Four splayed legs carry a cargo drone. At the top of each, a fitting joins the leg to the underside of the body.

Datum: the point where the leg's axis meets that underside.
- The body is a flat 4 mm laminate plate. It may be drilled and is reached from above. Concentrated pressure damages it.
- The leg is a round tube of 35 mm, tilted 15° from vertical. Its end lies 18 mm from the datum along its axis.
- In a hard landing the leg pushes with 2.5 kN along its axis and 1.1 kN sideways, in the plane of the tilt.
- A crew must be able to change a bent leg in the field with hand tools. The leg may have one cross hole of 5.2 mm.
- Mud and rain are normal.
- Make 200 a year.

The brief asks for a strong tube socket on a weak plate, at an angle. I mill both from one block of 6061-T6; a welded joint would lose its temper just where the leg bends it.

The flange is 92 x 42 mm and 9 mm thick, tilted 15° to the socket so that it lies flat. It spreads the leg's push to an average of 2,500 / 3,864 = 0.65 MPa. Its long side lies in the plane of the tilt, where the sideways force tries to tip it. Four M6 screws from above enter threads in the flange, 74 mm apart that way and 26 mm the other.

The bore is 35.15 mm and 54 mm deep, about 1.5 diameters. The leg's end stands on its floor, so the landing push goes into solid metal and not through the bolt. One M5 cross bolt only keeps the leg in. Nothing is bonded, so a bent leg pulls out.

The model, in CadQuery:

```python
"""Leg socket."""

import math
import cadquery as cq

SNUG = {5: 5.2, 6: 6.2, 8: 8.2}  # holes in which a screw locates
BOND = 0.15  # play of a socket on a drawn tube
LEAD = 0.5  # lead-in chamfer
LEG_D = 35
LEG_SPLAY = 15
TEE_FLOOR = 18
LEG_SOCKET_L, LEG_SOCKET_BLOCK, LEG_BOLT, LEG_FLANGE_L, LEG_FLANGE_T, LEG_SCREW_X, LEG_SCREW_Y = 72, 25, 50, 92, 9, 13, 37


def socket_boss(d):
    """The section of a boss round a tube, with two flats for its bolt."""
    return cq.Sketch().circle(d / 2 + 4.5).rect(d + 7, 2 * d, mode="i")


splay = math.radians(LEG_SPLAY)
LEG_FLANGE = cq.Plane((0, 0, 0), (1, 0, 0), (0, math.sin(splay), math.cos(splay)))  # the bottom plate's underside, seen from the leg

width, depth, slope = LEG_D + 7, LEG_D + 10, math.tan(splay)

block = (
    cq.Workplane("YZ")
    .polyline([
        (-depth / 2, slope * depth / 2 - 1),
        (-depth / 2, -LEG_SOCKET_BLOCK),
        (depth / 2, -LEG_SOCKET_BLOCK),
        (depth / 2, -slope * depth / 2 - 1),
    ])
    .close()
    .extrude(width / 2, both=True)
)
boss = (
    cq.Workplane("XY", origin=(0, 0, -LEG_SOCKET_L))
    .placeSketch(socket_boss(LEG_D))
    .extrude(LEG_SOCKET_L - LEG_SOCKET_BLOCK)
)
left, right = [
    cq.selectors.NearestToPointSelector((0, y, -slope * y - LEG_FLANGE_T))
    for y in (-depth / 2, depth / 2)
]

result = (
    cq.Workplane(LEG_FLANGE)
    .rect(width, LEG_FLANGE_L)
    .extrude(-LEG_FLANGE_T)
    .union(block)
    .edges(left + right)
    .fillet(5.5)
    .union(boss)
    # bore for the leg
    .copyWorkplane(cq.Workplane("XY", origin=(0, 0, -LEG_SOCKET_L)))
    .circle((LEG_D + BOND) / 2)
    .cutBlind(LEG_SOCKET_L - TEE_FLOOR)
    .faces("<Z")
    .edges("%CIRCLE")
    .edges(cq.selectors.RadiusNthSelector(0))
    .chamfer(LEAD)
    # cross bolt
    .copyWorkplane(cq.Workplane("YZ", origin=(width / 2, 0, -LEG_BOLT)))
    .circle(SNUG[5] / 2)
    .cutBlind(-width)
    # flange screws
    .copyWorkplane(cq.Workplane(LEG_FLANGE))
    .rarray(2 * LEG_SCREW_X, 2 * LEG_SCREW_Y, 2, 2)
    .circle(6 / 2)
    .cutBlind(-(LEG_FLANGE_T + 1))
)
```
